- Joins two glass panes at a corner of a wind guard round a gas fire. The same part serves all eight corners, top and bottom: 4,000 a year.
- Datum: the vertical line where the panes' outer faces would meet, at their lower edge.
- Panes: 6 mm thick, at right angles, each ending 10 mm from that line. Allow 0.5 mm of play.
- A soft liner, 1.5 mm thick, lies between glass and clamp on both faces and under the edge.
- One M8 × 8 screw with a soft tip presses each pane outward with 250 N, 25 mm from the line and 9 mm above the pane's edge. Its outer end may stand out by 0.5 mm at most.
- Lower corners stand on glued rubber feet, 16 mm across.
- Outdoors, warm, in full view; bright metal look.

Eight equal corners a table make 4,000 a year, enough for a die. The clamp is die cast in zinc, which takes a fine surface, then drilled, tapped, and plated with copper and nickel.

It is an L with legs 42 mm long, 19 mm thick and 28 mm high. One groove runs round the corner, 9.5 mm wide at its floor: glass, play and two liner walls. It is the same on both legs, so one shape fits every corner. Draft of 0.75° outside and 1.2° in the groove lets it leave the die.

The outer wall is about 3 mm thick. The glass bears on the last 27 mm of its length, and there 250 N × 10.5 mm bends its root to some 58 MPa, about a quarter of zinc's yield strength. But the load is steady and the clamp warm, and at that stress warm zinc creeps: the wall won't break, but the screws lose part of their 250 N. They must be tightened again, to 0.4 N m, after the first few fires and then every season. The inner wall is thicker, about 5.6 mm at the screws, which gives about four turns of M8 and leaves the screw's end only 0.2 mm proud. The closed 3.5 mm floor carries the glass and gives the rubber foot a flat face.

The model, in CadQuery:

```python
"""Corner clamp, its groove open upward.

The origin is the clamp's outer corner at its underside: 5 mm outside both panes' outer faces and 5 mm below their lower edge.
"""

import math

import cadquery as cq

GLASS = 6
CLAMP_L, CLAMP_H, CLAMP_T, CLAMP_R, CLAMP_SCREW = 42, 28, 19, 6, 30
CLAMP_WALL, CLAMP_DRAFT, GROOVE_DRAFT = 3.5, 0.75, 1.2
LINER = 1.5
GLASS_PLAY = 0.5
SET_SCREW_D = 8
PANE_IN = CLAMP_WALL + LINER


def clamp_angle(start, thickness, reach, z, inset=0):
    """An L in plan, its outer faces at start from the clamp's corner, drawn in by inset all round."""
    inner = start + thickness
    outer_r = CLAMP_R - start - inset
    inner_r = CLAMP_T - inner + 1.5 + inset
    low, high, end = start + inset, inner - inset, reach - inset
    return (
        cq.Workplane("XY", origin=(0, 0, z))
        .moveTo(low + outer_r, low)
        .lineTo(end, low)
        .lineTo(end, high)
        .lineTo(high + inner_r, high)
        .tangentArcPoint((high, high + inner_r), relative=False)
        .lineTo(high, end)
        .lineTo(low, end)
        .lineTo(low, low + outer_r)
        .tangentArcPoint((low + outer_r, low), relative=False)
        .close()
        .val()
    )


def clamp_outside():
    inset = CLAMP_H * math.tan(math.radians(CLAMP_DRAFT))
    bottom = clamp_angle(0, CLAMP_T, CLAMP_L, 0, inset)
    top = clamp_angle(0, CLAMP_T, CLAMP_L, CLAMP_H)
    return cq.Workplane(obj=cq.Solid.makeLoft([bottom, top], True))


def clamp_groove():
    width = GLASS + GLASS_PLAY + 2 * LINER
    spread = (CLAMP_H - CLAMP_WALL) * math.tan(math.radians(GROOVE_DRAFT))
    bottom = clamp_angle(CLAMP_WALL, width, CLAMP_L + 2, CLAMP_WALL)
    top = clamp_angle(CLAMP_WALL, width, CLAMP_L + 2, CLAMP_H, -spread)
    groove = cq.Workplane(obj=cq.Solid.makeLoft([bottom, top], True))
    return groove.faces("<Z").edges().fillet(0.5)


def clamp_screws(at):
    """Holes on both screw axes, from a distance from the outer faces toward the inside."""
    along_y = (
        cq.Workplane("XZ", origin=(CLAMP_SCREW, at, CLAMP_H / 2))
        .circle(SET_SCREW_D / 2)
        .extrude(-CLAMP_T / 2)
    )
    along_x = (
        cq.Workplane("YZ", origin=(at, CLAMP_SCREW, CLAMP_H / 2))
        .circle(SET_SCREW_D / 2)
        .extrude(CLAMP_T / 2)
    )
    return along_y, along_x


clamp = clamp_outside().cut(clamp_groove())
for screw in clamp_screws(PANE_IN + GLASS):  # M8
    clamp = clamp.cut(screw)

result = clamp
```
